Datum: underside of the servo's ears, on the output axis; forward is toward the front ear.

- A standard servo lies in a flooded pocket in the flank of a robotic fish. Its rear ear rests on the hull, but its front ear hangs over the way of its own lead. The part carries that ear.
- Ear: 20 mm wide, screw holes 14.65 mm forward and 5 mm to each side. M3 screws go on down into the pocket's floor.
- Pocket: floor 27 mm down, 20.6 mm wide, front wall 24 mm forward. Its mouth, above the ears' underside, ends 17.75 mm forward.
- The lead leaves through a bush in the front wall, 17.5 mm down. The bush's flange, 14.5 mm across, stands 1.5 mm into the pocket.
- From 8 mm down to the floor, the pocket's lower side is open to a trough, which takes a loop of the lead.
- The servo's case ends 10.1 mm forward. Its three-core lead, 4 mm wide, comes out there about 23 mm down, and must turn aside before the wall.
- At stall the servo gives 2 N m; over 49.5 mm between ear rows that is 40 N sideways at the ear.
- It comes out with the servo, without unplugging the lead.
- Fresh water; 40 a year.

The ear needs a solid stand exactly where the lead has to leave, so the part is a small arch. It is sintered from PA12, which stands the water and needs no tool for 40 a year.

It is 27 mm high, from floor to ear, and 7 mm thick. It starts 0.3 mm ahead of the case and ends 17.4 mm forward, so it passes the pocket's mouth. That leaves 6.6 mm before the front wall, and 5.1 mm before the flange of the lead's bush. The lead's cores are 1.2 mm thick and leave the bush in a bend of 4 mm radius, which takes 4 + 0.6 = 4.6 mm, so they clear the bridge by 0.5 mm. At 20 mm wide it has 0.3 mm of play on each side, so the pocket's walls steady it against the 40 N. The lower wall reaches only 8 mm down, but that is right under the ear, where the 40 N acts.

The arch is 10 mm wide and 14 mm high and open at the bottom, so the bridge drops astride the lead with its plug still on. The 3.4 mm screw holes run down the arch's edges and open into it. Between the two screws 7 mm stays free for the lead.

CAD program (CadQuery, mm):

```python
"""Servo bridge. It lies as the servo does: under the front ear, whose underside is z = 0, and down to the pocket's floor."""

import cadquery as cq

CLEAR = {3: 3.4, 4: 4.5, 5: 5.5, 8: 8.2}
SERVO_S, SERVO_Y = 233, -23
SERVO_LEDGE_X = 43.5  # a horn on the spline swings clear of the flank
SERVO_L = 40.4
SERVO_W = 20
SERVO_DOWN = 26.7
SERVO_AXIS = 10.1
SERVO_HOLES = (49.5, 10)
SERVO_MID_S = SERVO_S + SERVO_L / 2 - SERVO_AXIS
POCKET_PLAY = 0.3
POCKET_X = SERVO_LEDGE_X - SERVO_DOWN - POCKET_PLAY
BRIDGE_T, BRIDGE_ARCH_H = 7, 14  # the front ear stands on a bridge over the lead
FRONT_SCREWS = [(SERVO_Y + j * SERVO_HOLES[1] / 2, SERVO_MID_S - SERVO_HOLES[0] / 2) for j in (-1, 1)]
SIDES = (1, -1)


height, screw_x = SERVO_LEDGE_X - POCKET_X, SERVO_S - FRONT_SCREWS[0][1]

arch = (
    cq.Workplane("XY", origin=(0, 0, -height))
    .box(SERVO_L, SERVO_HOLES[1], BRIDGE_ARCH_H, centered=(False, True, False))
)

bridge = (
    cq.Workplane("XY")
    .center(SERVO_AXIS + POCKET_PLAY + BRIDGE_T / 2, 0)
    .rect(BRIDGE_T, SERVO_W)
    .extrude(-height)
    .edges("|Z")
    .fillet(1)
    .faces(">Z")
    .workplane(origin=(0, 0, 0))
    .pushPoints([(screw_x, j * SERVO_HOLES[1] / 2) for j in SIDES])
    .hole(CLEAR[3])
    .cut(arch)
)

result = bridge
```
